- Holds one lead battery down in a tray that is carried by hand and slid into a robot.
- Battery: 151 wide, 98 long, 95 high, 4.2 kg, top edges rounded to 3.
- It stands on a foam pad, 5 thick when free, which should be squeezed by about 30 %.
- Datum: the tray's floor, on the battery's middle.
- Tray: 200 wide, with M5 studs at ±91 across.
- Terminals stand on top, 33 either side of the middle along the battery. With their covers and a fuse they leave ±17 free.
- Load: the tray is dropped or turned over, 3 g on the battery, 124 N.
- Each robot has two batteries, so 100 a year.

A webbing strap would stretch and let the foam relax. A stiff hat of folded sheet sets the squeeze by its own height. The inside is 98.5 mm high, against 100 mm for battery and free pad, so tightening the nuts presses the foam by 1.5 mm, or 30 %. No torque has to be judged.

The band is 30 mm wide and stays 2 mm clear of the nearest terminal fitting. In 3 mm 5052 the top, 157 mm between the legs, carries 124 N spread over it at 124 × 157 / 8 / (30 × 3² / 6) = 54 MPa, about a quarter of the yield stress, before the foam's push is added.

The legs leave 1.5 mm on each side of the battery, for its tolerance and that of the bends. The inside radius of 3 mm matches the battery's edges.

The feet reach to the tray's edges. Their 5.5 mm holes, 182 mm apart, are drilled after bending, because four bends would add their errors to holes cut in the flat.

The part in build123d (millimetres):

```python
"""Battery strap."""

from build123d import *

Z = Vector(0, 0, 1)
LEFT, RIGHT = SIDES = (-1, 1)
ON_BASE = (Align.CENTER, Align.CENTER, Align.MIN)
CLEAR = {3: 3.4, 4: 4.5, 5: 5.5, 6: 6.6, 8: 9}
THIN, PLATE, THICK = 2, 3, 5
BEND_R = {THIN: 2, PLATE: 3, THICK: 7.5}
BATTERY_W = 151
BATTERY_H = 95
PAD_T = 5
PAD_SQUEEZE = 1.5
STRAP_W, BATTERY_PLAY, STRAP_HOLE_Y, TRAY_W = 30, 1.5, 91, 200
STRAP_LEG, STRAP_H = BATTERY_W / 2 + BATTERY_PLAY + PLATE / 2, PAD_T - PAD_SQUEEZE + BATTERY_H + PLATE / 2
STRAP_PATH = [(-TRAY_W / 2, PLATE / 2), (-STRAP_LEG, PLATE / 2), (-STRAP_LEG, STRAP_H), (STRAP_LEG, STRAP_H), (STRAP_LEG, PLATE / 2), (TRAY_W / 2, PLATE / 2)]


def bore(start, way, d, depth):
    """Takes a round hole out of the piece being built."""
    with Locations(Plane(start, z_dir=way)):
        Cylinder(d / 2, depth, align=ON_BASE, mode=Mode.SUBTRACT)


def fold_section(path, thickness):
    """The edge of a bent sheet, in x and z, along its middle line."""
    with BuildSketch(Plane.XZ) as section:
        with BuildLine():
            FilletPolyline(*path, radius=BEND_R[thickness] + thickness / 2)
        trace(line_width=thickness)
    return section.sketch


with BuildPart() as strap:
    extrude(fold_section(STRAP_PATH, PLATE), amount=STRAP_W / 2, both=True)
    for s in SIDES:
        bore((s * STRAP_HOLE_Y, 0, 0), Z, CLEAR[5], PLATE)

result = strap.part
```
